- Carries the platform of a wafer-cassette lift out past the column, so that the cassette sinks beside it.
- Datum corner, lift at the top: x up, y toward operator, z from column to platform.
- Carriage, face z=104: M5 clearance holes x=298/338/378, y=222/252; two 4 mm dowels stand out 5 at x=298/378, y=237.
- Platform frame, underside x=417.5: from z=180 to 385, front edge y=272. M5 clearance holes y=254.5, z=190.5/282.5/374.5; dowels y=265.5, z=190.5/374.5.
- Room: a fixed arm stands at y=280.5 and the column's cover ends at y=190; the bracket passes both over 220 of travel. A levelling nut, 17 across, hangs under the frame at y=219, z=282.5.
- Load: 100 N down on the platform's corner, y=268, z=437.
- Filtered air, 18 to 28 °C, isopropanol. Nothing may stay bent.
- Quantity: 150 a year.

The platform is reached only from its front edge, with the fixed arm close by. So the bracket is an upright web along that edge, 8.5 thick, with its back 8.5 clear of the arm. It is sand cast in A356, painted, and milled at root, pads and tip.

Bending grows toward the column, and the web's depth follows it, from 21 at the tip to 135.5 at z=200. Ribs run from the web down to a root wall 16 thick, which takes M5 threads 9.5 deep. The hand's load puts about 100 × 333 / 80 = 416 N on the end pair of these screws.

Along the top, a ledge 27 wide carries the frame and stays clear of the levelling nut. It is relieved by 2 between three pads, one at each screw, so the frame can't rock on a high spot between them.

The pockets between the ribs open away from the web, with 1.5° of draft and 5 mm floor fillets, so the pattern draws.

The part in CadQuery (millimetres):

```python
"""Cantilever bracket."""

import cadquery as cq

PITCH = {2: 0.4, 2.5: 0.45, 3: 0.5, 4: 0.7, 5: 0.8, 6: 1}
BLIND_THREAD = {2: 5, 3: 7, 4: 8, 5: 9.5, 6: 12}
DRILL_POINT = 0.3
DOWEL_D = 4
DOWEL_L = 12
DOWEL_OUT = 5
DOWEL_PRESS, DOWEL_SLIP = DOWEL_D - 0.02, DOWEL_D + 0.02  # reamed holes of the piece that keeps it and of the one that comes off
DOWEL_SLOT = (2, DOWEL_OUT + 1)  # travel and depth of the slot that takes the second pin of a pair
DRAFT, OUTER_DRAFT, CAST_R, STOCK = 1.5, 1, 3, 3  # sand castings: draft in pockets and outside, fillets, machining stock
SEAT_Z = 66
GUIDE_H = 28
CARRIAGE_Z, CARRIAGE_T = SEAT_Z + GUIDE_H, 10
DECK_Z = 282.5  # middle plane of the platform
ROOT_Z, ROOT_T, ROOT_Y = CARRIAGE_Z + CARRIAGE_T, 16, 211
BRACKET_X, WEB_Y, KNEE_Z, TIP_X = (282, 412), (263.5, 272), 200, 396.5
GUSSET_Z, TOP_GUSSET_Z, LEDGE_Y = 184, 127, 245
BAY_X, BAY_R = [(290, 350), (362, 403.5)], 5
ROOT_SCREWS = [(x, y) for x in (298, 338, 378) for y in (222, 252)]
ROOT_DOWELS = [(298, 237), (378, 237)]
FRAME_X = 417.5
FRAME_W = 205
FRAME_SCREWS = [(254.5, v) for v in (-92, 0, 92)]
FRAME_DOWELS = [(265.5, v) for _, v in FRAME_SCREWS[::2]]
LEDGE_RELIEFS, LEDGE_RELIEF = [(DECK_Z + s * 10, DECK_Z + s * 82) for s in (-1, 1)], 2  # the frame stands on three pads


def about(width, middle=0):
    return (middle - width / 2, middle + width / 2)


def block(xs, ys, zs):
    return cq.Workplane("XY", origin=(min(xs), min(ys), min(zs))).box(
        abs(xs[1] - xs[0]), abs(ys[1] - ys[0]), abs(zs[1] - zs[0]), centered=False
    )


def pilot(face, mouths, steps):
    """Blind holes, stepped by (diameter, depth), that end in the drill's point."""
    profile, top = [(0, 0)], 0
    for d, depth in steps:
        profile += [(d / 2, top), (d / 2, depth)]
        top = depth
    profile.append((0, top + DRILL_POINT * steps[-1][0]))
    hole = cq.Workplane("XZ").polyline(profile).close().revolve(360, (0, 0), (0, 1)).val()
    return face.pushPoints(mouths).eachpoint(lambda loc: hole.moved(loc), True)


def tap(face, mouths, m):
    """Blind threads; the tap drill goes three pitches deeper."""
    depth = BLIND_THREAD[m]
    return pilot(face, mouths, [(m, depth), (m - PITCH[m], depth + 3 * PITCH[m])])


def dowel_holes(face, mouths, d):
    """Blind holes, reamed one deeper than the pin goes."""
    pin_length = DOWEL_OUT if d > DOWEL_D else DOWEL_L - DOWEL_OUT
    return pilot(face, mouths, [(d, pin_length + 1), (DOWEL_D - 0.2, pin_length + 2.5)])


def cantilever_casting():
    """Parted at the web's back, with stock on root, ledge and tip."""
    near, far = about(FRAME_W, DECK_Z)
    root, tip, ledge = ROOT_Z - STOCK, far + STOCK, FRAME_X + STOCK
    nearest = cq.selectors.NearestToPointSelector

    # root wall, gussets and web
    web = (
        cq.Workplane("YZ", origin=(BRACKET_X[0], 0, 0))
        .polyline([(ROOT_Y, root), (WEB_Y[1], root), (WEB_Y[1], tip), (WEB_Y[0], tip),
                   (WEB_Y[0], GUSSET_Z), (ROOT_Y, ROOT_Z + ROOT_T)])
        .close()
        .extrude(ledge - BRACKET_X[0])
        .edges(nearest(((BRACKET_X[0] + ledge) / 2, WEB_Y[0], GUSSET_Z)))
        .fillet(2 * BAY_R)
    )

    # top gusset and the ledge under the frame
    rib_x = (TIP_X + ledge) / 2
    rib = (
        cq.Workplane("YZ", origin=(TIP_X, 0, 0))
        .polyline([(ROOT_Y, root), (WEB_Y[1], root), (WEB_Y[1], tip), (LEDGE_Y, tip),
                   (LEDGE_Y, near), (ROOT_Y, TOP_GUSSET_Z)])
        .close()
        .extrude(ledge - TIP_X)
        .edges(nearest((rib_x, LEDGE_Y, near)) + nearest((rib_x, ROOT_Y, TOP_GUSSET_Z)))
        .fillet(BAY_R)
    )

    corners = [(BRACKET_X[0], root), (BRACKET_X[1], root), (BRACKET_X[1], near), (ledge, near), (ledge, tip),
               (TIP_X + STOCK * (TIP_X - BRACKET_X[0]) / (far - KNEE_Z), tip), (BRACKET_X[0], KNEE_Z)]
    plan = cq.Sketch().polygon(corners + corners[:1]).vertices().fillet(CAST_R)
    outside = (
        cq.Workplane("XZ", origin=(0, WEB_Y[1], 0))
        .placeSketch(plan)
        .extrude(WEB_Y[1] - ROOT_Y, taper=OUTER_DRAFT)
    )
    casting = web.union(rib).intersect(outside)

    bay_z = (ROOT_Z + ROOT_T, tip + ROOT_T)
    for xs in BAY_X:
        opening = cq.Sketch().rect(xs[1] - xs[0], bay_z[1] - bay_z[0]).vertices().fillet(BAY_R + 1)
        bay = (
            cq.Workplane("XZ", origin=(sum(xs) / 2, WEB_Y[0], sum(bay_z) / 2))
            .placeSketch(opening)
            .extrude(WEB_Y[1] - ROOT_Y, taper=-DRAFT)
            .faces(">Y")
            .edges()
            .fillet(BAY_R)
        )
        casting = casting.cut(bay)
    return casting


bracket = cantilever_casting().intersect(
    block((0, FRAME_X), (0, 2 * WEB_Y[1]), (ROOT_Z, DECK_Z + FRAME_W / 2))
)
for zs in LEDGE_RELIEFS:
    bracket = bracket.cut(block((FRAME_X - LEDGE_RELIEF, FRAME_X), (ROOT_Y, WEB_Y[1]), zs))

# both workplanes look into the material
root_face = cq.Workplane("XY", origin=(0, 0, ROOT_Z))
frame_face = cq.Workplane("ZY", origin=(FRAME_X, 0, DECK_Z))

# a hole and a slot that points at it, so that a pair of dowels enters whatever the error of its pitch
slot = (
    root_face.pushPoints(ROOT_DOWELS[1:])
    .slot2D(DOWEL_SLOT[0] + DOWEL_SLIP, DOWEL_SLIP)
    .extrude(DOWEL_SLOT[1])
)
bracket = (
    bracket.cut(tap(root_face, ROOT_SCREWS, 5))
    .cut(dowel_holes(root_face, ROOT_DOWELS[:1], DOWEL_SLIP))
    .cut(slot)
)

frame_screws = (
    frame_face.pushPoints([(v, y) for y, v in FRAME_SCREWS])
    .circle(5 / 2)
    .extrude(FRAME_X - TIP_X)
)
bracket = bracket.cut(frame_screws).cut(
    dowel_holes(frame_face, [(v, y) for y, v in FRAME_DOWELS], DOWEL_PRESS)
)

result = bracket
```
